Each camera pod of an outdoor robot looks out through a round pane, 55 mm across and 4 mm thick. The pane is clamped from behind between two gaskets, one on each face, and nothing is glued. We want one gasket for all places.

The pane lies in a bore of 57 mm. In front of it is a lip with a 49 mm opening; behind it, a clamping ring with a 48 mm opening. Both stop 2.4 mm from the pane. One of the panes has a raised middle, 48 mm across, that passes through the front gasket.

A heating foil on the pane's inner face reaches out to 47.5 mm and gets 50 °C warm. The joint must keep out rain and dust and cushion the pane. There are four to a robot, so 400 a year.

The gap is fixed at 2.4 mm, so a flat ring 3 mm thick is squeezed by 20%. That seals and cushions without pressing hard on the pane.

Rubber doesn't shrink when it is squeezed, it moves sideways, so the ring mustn't fill its groove. The tightest place is beside the pane's raised middle, between 48 and 57 mm. A ring with a bore of 48 mm would need 110% of that space and could not close. With a bore of 50 mm it fills 84%, and the rest is room to bulge. The bore also stays clear of the heating foil.

The outside is 56 mm, 0.5 mm short of the bore all round, so the ring drops in without folding. It still covers the outer 2.5 mm of the pane's face.

EPDM stands weather and 50 °C. The ring is laser cut from 3 mm sheet, with no mould to pay for.

CAD program (CadQuery, mm):

```python
"""Window gasket."""

import cadquery as cq

PANE_D = 55
PANE_GASKET = (3, 2.4)  # one on each face of the pane: as cut, as squeezed
PANE_GASKET_BORE = 50  # leaves the rubber room to bulge beside the camera pane's step

result = (
    cq.Workplane("XY")
    .circle((PANE_D + 1) / 2)
    .circle(PANE_GASKET_BORE / 2)
    .extrude(PANE_GASKET[0])
)
```
